Please design the mount that holds a gearmotor inside a sealed aluminium tub and supports the bevel pinion on its shaft. Measure from the motor's front face, along the shaft.

The motor is 22 mm across, with a 12 mm boss 2 mm high and four M2.5 threads, 6 mm deep, on a 17 mm circle. The pinion's 12 mm hub runs from 3.3 to 11 mm, where its teeth begin. The tub is open on one side, 14 mm from the shaft's axis, where a flat screwed-on plate closes it; its floor can be cut to 12.5 mm on the other side. The pinion, with 16 teeth, meshes at a right angle with a 24-tooth wheel on the floor's side. The tub's side walls can be slotted to give up to 27 mm across.

Peak torque is 3.2 N m in either direction, which puts about 480 N on the pinion's teeth. It runs dry at up to 50 °C. The motor must lift out with its mount. Quantity: 80 a year.

The mount is a block that drops into slots in the tub: 26 mm across, 26.4 mm deep and 11 mm thick, so it ends where the pinion's teeth begin. Its rounded corners, 3.2 mm, match what a milling cutter leaves in the slot. One side wall of the slot takes the teeth's 480 N. It acts 3.2 / 480 = 0.0067 m, or 6.7 mm, from the shaft's axis, towards the floor, so the same push also balances the torque. That is 5.8 mm from the block's foot. Even on only 2 x 5.8 = 11.6 mm of the depth of the block's 4.6 mm wide flat, it is only about 9 N/mm². The gears also push the block towards the open side, with about 480 x tan 20° x cos 33.7° = 145 N. The plate that closes the tub, 0.05 mm away, holds it there, so the block needs no screws into the tub.

A 12.02 mm hole centres the motor's boss. From the other face, a 20.99 mm seat takes a 12 x 21 x 5 ball bearing right behind the teeth, so the 480 N bends the motor's shaft far less. Both bores share one axis.

The four motor screws sit in counterbores below the bearing, on 3.3 mm of metal. They are tightened before the bearing goes in. The block is milled from 6061-T6 and left plain, as it stays dry.

CAD program (CadQuery, mm):

```python
"""Motor plate."""

import cadquery as cq

CLEAR = {1.6: 1.8, 2: 2.4, 2.5: 2.9, 3: 3.4, 4: 4.5, 6: 6.6}  # ISO 273
COUNTERBORE = {1.6: 3.3, 2.5: 4.8, 3: 5.8, 4: 7.5}
B6801 = (12, 21, 5)
LEAD = 0.3
SEAT_FIT = 0.01
BEVEL_SEAT = B6801[1] - SEAT_FIT
FIT = 0.02
PLATE_IN = 14
MOTOR_BOSS = 12
MOTOR_PCD = 17
MOTOR_PLATE_T, MOTOR_PLATE_W, MOTOR_PLATE_R, MOTOR_PLATE_FOOT, MOTOR_SCREW_Z = 11, 26, 3.2, 12.5, 3.3
BEVEL_WAY = 17

boss_r = (MOTOR_BOSS + FIT) / 2
seat_r = BEVEL_SEAT / 2
seat_z = MOTOR_PLATE_T - B6801[2]

# motor boss, bevel way and bearing seat, with a lead at each mouth
bore = (
    cq.Workplane("XZ")
    .polyline([
        (0, 0),
        (boss_r + LEAD, 0),
        (boss_r, LEAD),
        (boss_r, MOTOR_SCREW_Z),
        (BEVEL_WAY / 2, MOTOR_SCREW_Z),
        (BEVEL_WAY / 2, seat_z),
        (seat_r, seat_z),
        (seat_r, MOTOR_PLATE_T - LEAD),
        (seat_r + LEAD, MOTOR_PLATE_T),
        (0, MOTOR_PLATE_T),
    ])
    .close()
    .revolve(360, (0, 0), (0, 1))
)

plate = (
    cq.Workplane("YZ", origin=(-PLATE_IN + 0.05, 0, MOTOR_PLATE_T / 2))
    .rect(MOTOR_PLATE_W, MOTOR_PLATE_T)
    .extrude(PLATE_IN + MOTOR_PLATE_FOOT - 0.08)
    .edges("|X")
    .fillet(MOTOR_PLATE_R)
    .cut(bore)
    .copyWorkplane(cq.Workplane("XY", origin=(0, 0, MOTOR_PLATE_T)))
    .polarArray(MOTOR_PCD / 2, 45, 360, 4)
    .cboreHole(CLEAR[2.5], COUNTERBORE[2.5], MOTOR_PLATE_T - MOTOR_SCREW_Z)
)

result = plate
```
